Design the closed end of an air bellows chain that lies along the back of a finger, just above the nail. It seals the last bellows and passes that bellows' force to a wire clip, which is anchored to the glove.

The datum is the plane of the clip's single hoop: 1.3 mm wire, 8.9 mm inside, snapped on from the side. Behind it, from 2 to 4.6 mm, comes the bellows' cuff. This is soft polyethylene, 17.1 mm inside and 18 mm outside, and must be joined for good and without leaks. The air runs from +100 to -70 kPa, so the hoop is pushed forward with 16 N and pulled back with 11 N. The front end is exposed and will brush against clothes and hands. We use 150,000 a year.

A moulded HDPE plug welds to the polyethylene cuff and closes the chain in one piece. The cuff stretches over a 17.3 mm spigot and stops against an 18 mm rim.

The hoop lies in a groove 9 mm across and 1.4 mm wide, which leaves 0.1 mm beside the 1.3 mm wire. Its rear shoulder rises to 11.4 mm and carries the 16 N push. The front one is the edge of the cap, 10.4 mm across, and carries the 11 N pull.

The cap is a smooth dome 2.6 mm high, so its front has no corner to catch on cloth. A blind bore runs in from the bellows' side to 1.7 mm past the hoop. It leaves 1.6 mm at the crown and about 1.85 mm round the groove, close enough to avoid a thick lump that would sink. One core pin forms it. The plug is 7.9 mm long.

The model, in build123d:

```python
"""Tip plug."""

from build123d import *

CREST_D = 18
CUFF_FROM, CUFF_TO = 2, 4.6  # the first and last crest are plain cuffs, so far from the clip's hoop
NECK_D = 9
SHOULDER, SHOULDER_D, RIM_T, SPIGOT_D = 0.7, 11.4, 0.5, 17.3  # each cuff is stretched over a spigot and heat-welded to it all round
SPIGOT_BORE, PIPE_BORE = 14.8, 5.4
CAP_D = 10.4
CAP_L = 2.6


def spigot_bore(x, way):
    return [(x + way * s, d) for s, d in ((CUFF_TO, SPIGOT_BORE), (CUFF_FROM + 1, SPIGOT_BORE - 0.3), (CUFF_FROM - 0.2, PIPE_BORE))]


def spigot(x, way):
    """From a hoop's seat at x over the shoulder that bears on it and the cone out to the rim, into a bellows cuff, and back along the bore."""
    outside = ((SHOULDER, NECK_D), (SHOULDER + 0.05, SHOULDER_D), (CUFF_FROM - RIM_T, CREST_D - 0.8), (CUFF_FROM, CREST_D), (CUFF_FROM, SPIGOT_D), (CUFF_TO - 0.3, SPIGOT_D), (CUFF_TO, SPIGOT_D - 1))
    return [(x + way * s, d) for s, d in outside] + spigot_bore(x, way)


TIP_BORE = [*spigot_bore(0, -1), (1, PIPE_BORE - 0.2), (1.7, 0)]

with BuildPart() as part:
    with BuildSketch():
        with BuildLine():
            rim, crown = (SHOULDER, CAP_D / 2), (SHOULDER + CAP_L, 0)
            Polyline(rim, *[(x, d / 2) for x, d in [(SHOULDER, NECK_D), *spigot(0, -1), *TIP_BORE[3:]]], crown)
            TangentArc(crown, rim, tangent=(0, 1))
        make_face()
    revolve(axis=Axis.X)

result = part.part
```
